A ball screw, 8 mm across, is held by bearings at one end only. Its other end reaches some 330 mm past the nut, inside a hollow rod, and would whip. This part steadies it.

- Screw end: a 5 mm journal, with 10.3 mm between a 6.4 mm shoulder and a retaining clip 9 mm across.
- Rod: a 12 mm bore of drawn tube, unground.
- The screw turns at up to 1,600 rpm while the rod slides over it at 320 mm/s.
- Air in the rod's front end must get past as the rod moves.
- There is only a trace of grease, and no access after assembly.
- It carries no steady load beyond part of the screw's own weight.
- 500 a year.

It rubs on steel inside and out, nearly dry and out of reach for life. Acetal runs well like that and will not score the tube. A plain ring is quickly turned from bar.

- **Outside:** 11.5 mm, which leaves 0.25 mm a side. The screw's end is caught before it can swing far, and the drawn bore may vary a little. The gap is also the air's way past: 9 mm² against the bore's 113 mm² makes about 4 m/s at full speed.
- **Bore:** 5.1 mm, so the bush is free on its journal. It may turn with the screw or stand with the rod.
- **Length:** 10 mm, with 0.3 mm of end play.
- **Edges:** 1 mm chamfers outside help the rod slide over it at assembly.

The part in CadQuery (millimetres):

```python
"""Tip bush."""

import cadquery as cq

END_D = 5
TIP_BUSH_D = 11.5
TIP_BUSH_L = 10

outer = TIP_BUSH_D
bore = END_D + 0.1
length = TIP_BUSH_L
edge = 1

result = (
    cq.Workplane("XY")
    .circle(outer / 2)
    .extrude(length)
    .edges("%CIRCLE")
    .chamfer(edge)
    .faces(">Z")
    .workplane()
    .hole(bore)
)
```
